In a wafer robot, an upright 10 mm spline shaft turns a nut that rides up and down with a carriage. This part joins that nut to the belt which extends the arm.

Heights are from the underside of the lower bearing.

- Two bearings 30 x 42 x 7 in the carriage, undersides at 0 and 12, with a 5 mm spacer between. The upper one ends at 19, level with the carriage's top.
- Spline nut 21 diameter, 33 long, with a keyway 3 wide, 13 long and 1.5 deep. It must turn with the part without play building up.
- Belt: 3 mm GT pitch, 9 wide, its middle at -20.5, driving 96 teeth at 3:1.
- Torque 1.4 N m at peak, in both directions, up to 330 rpm.
- The whole unit is built outside the carriage and slid in from above.

A 3:1 step onto 96 teeth fixes 32 teeth here. The tips measure 29.8 mm, and the toothed face is 10 mm long for the 9 mm belt.

I make hub and pulley one turned piece, so that journal and nut seat share one chucking. The nut drops into a 21 mm bore and rests on the step to 18 mm. Outside, a 30 mm journal carries both bearings, pressed by 0.01 mm. A 33.5 mm collar stops the lower ring, and a groove at the carriage's top level takes a circlip.

Two 3 mm pins reach through the wall into the keyway. Shared between them, 1.4 N m at about 9.75 mm is 72 N each, or 16 MPa on 3 x 1.5 mm of keyway. I place them 10 mm apart, so each lies under a bearing's inner ring and can't work out. 6061-T6 is ample, and the tooth gaps are milled.

The part in CadQuery (millimetres):

```python
"""Reach spline pulley.

The part's z = 0 is the lower end of its teeth, 25.5 mm below the underside of the lower bearing.
Constants that end in _Z are heights from the underside of the robot's base."""

import math
import cadquery as cq

BEARINGS = {"607": (7, 19, 6), "608": (8, 22, 7), "7000": (10, 26, 8), "71801": (12, 21, 5), "6806": (30, 42, 7), "6808": (40, 52, 7), "71813": (65, 85, 10),
            "9008": (90, 106, 8)}
CIRCLIPS = {8: (7.6, 0.8, 1.4, 3.2), 30: (28.6, 1.5, 3, 5)}  # DIN 471, by shaft: groove, thickness, width, lugs
QUILL_PRESS = 0.01
PIN_SEAT = {3: 2.98, 4: 3.98}  # reamers for the holes in which dowels stay
BELT_PITCH = 3
BELT_LAND = 0.38
BELT_TOOTH = 1.14
TOOTH_TIP_R, TOOTH_FLANK_R, TOOTH_FLANK_SET, TOOTH_CORNER = 0.85, 1.52, 0.61, 0.25  # the 3 mm GT tooth; a flank's centre lies so far beyond its middle
GROOVE_EASE, FACE = 1.35, 10  # a groove has the tooth's form and depth, with radii larger by GROOVE_EASE / teeth, so that the tooth can roll in
SPLINE_RELIEF = 18
SPLINE_NUT_D = 21
SPLINE_NUT_L = 33
SPLINE_NUT_Z = 91
KEYWAY_L = 13
KEY_PIN_Z = [SPLINE_NUT_Z + (SPLINE_NUT_L + side * (KEYWAY_L - 3)) / 2 for side in (-1, 1)]
TEETH = {"motor": 18, "lift": 45, "driven": 72, "spline": 32, "shaft": 96, "shoulder": 56, "elbow": 28, "post": 22, "wrist": 44}
CARRIAGE_Z = 97
CARRIAGE_T = 21
CARRIAGE_TOP = CARRIAGE_Z + CARRIAGE_T
QUILL_BEARING_Z = (99, 111)
QUILL_COLLAR_D = 33.5
PULLEY_Z = {"theta": 85.5, "reach": 73.5}  # lower ends of the teeth


def polar(r, angle):
    return r * math.cos(math.radians(angle)), r * math.sin(math.radians(angle))


def solve(f, low, high):
    for _ in range(50):
        middle = (low + high) / 2
        low, high = (middle, high) if f(middle) * f(low) > 0 else (low, middle)
    return low


def pitch_r(pulley):
    return TEETH[pulley] * BELT_PITCH / math.tau


def tip_d(pulley):
    return 2 * (pitch_r(pulley) - BELT_LAND)


def arc_middle(centre, r, start, end):
    return centre + ((start - centre) + (end - centre)).normalized() * r


def groove(pulley):
    """The tooth gap on +x of a 3MGT pulley: a round bottom in which the belt's tooth beds, two flanks, and round corners."""
    tip, ease = tip_d(pulley) / 2, GROOVE_EASE / TEETH[pulley]
    bottom_r, flank_r = TOOTH_TIP_R + ease, TOOTH_FLANK_R + ease
    bottom = cq.Vector(tip - BELT_TOOTH + bottom_r, 0)  # the centres of the three arcs
    flank = bottom + cq.Vector(math.sqrt((flank_r - bottom_r) ** 2 - TOOTH_FLANK_SET ** 2), -TOOTH_FLANK_SET)
    angle = solve(lambda a: (flank - cq.Vector(*polar(tip - TOOTH_CORNER, a))).Length - flank_r - TOOTH_CORNER, 0, 180 / TEETH[pulley])
    corner = cq.Vector(*polar(tip - TOOTH_CORNER, angle))
    low, high = (flank + (centre - flank).normalized() * flank_r for centre in (bottom, corner))
    edge = cq.Vector(*polar(tip, angle))
    corner_middle = arc_middle(corner, TOOTH_CORNER, edge, high)
    flank_middle = arc_middle(flank, flank_r, high, low)
    return (
        cq.Workplane("XY")
        .moveTo(tip + 1, 0)
        .lineTo(edge.x, edge.y)
        .threePointArc((corner_middle.x, corner_middle.y), (high.x, high.y))
        .threePointArc((flank_middle.x, flank_middle.y), (low.x, low.y))
        .threePointArc((tip - BELT_TOOTH, 0), (low.x, -low.y))
        .threePointArc((flank_middle.x, -flank_middle.y), (high.x, -high.y))
        .threePointArc((corner_middle.x, -corner_middle.y), (edge.x, -edge.y))
        .close()
        .extrude(FACE)
    )


def grooves(pulley):
    gap = groove(pulley).val()
    return cq.Workplane("XY").polarArray(0, 0, 360, TEETH[pulley]).eachpoint(lambda loc: gap.moved(loc))


def circlip_groove(shaft, z):
    groove_d, thickness, _, _ = CIRCLIPS[shaft]
    return cq.Workplane("XY", origin=(0, 0, z)).circle((shaft + 1) / 2).circle(groove_d / 2).extrude(thickness + 0.1)


axis = "reach"

floor, collar, clip = (z - PULLEY_Z[axis] for z in (SPLINE_NUT_Z, QUILL_BEARING_Z[0], CARRIAGE_TOP))
top, rim, journal = floor + SPLINE_NUT_L, tip_d("spline"), BEARINGS["6806"][0] + QUILL_PRESS

# half the section, from (diameter, z) corners
corners = [(SPLINE_RELIEF, 0), (rim, 0), (rim, FACE), (QUILL_COLLAR_D, FACE), (QUILL_COLLAR_D, collar), (journal, collar), (journal, top - 0.5),
           (journal - 1, top), (SPLINE_NUT_D + 1, top), (SPLINE_NUT_D, top - 0.5), (SPLINE_NUT_D, floor), (SPLINE_RELIEF, floor)]

key_pins = (
    cq.Workplane("YZ", origin=(journal / 2, 0, 0))
    .pushPoints([(0, z - PULLEY_Z[axis]) for z in KEY_PIN_Z])
    .circle(PIN_SEAT[3] / 2)
    .extrude(-6)
)

pulley = (
    cq.Workplane("XZ")
    .polyline([(d / 2, z) for d, z in corners])
    .close()
    .revolve(360, (0, 0, 0), (0, 1, 0))
    .cut(grooves("spline"))
    .cut(circlip_groove(BEARINGS["6806"][0], clip))
    .cut(key_pins)
)

result = pulley
```
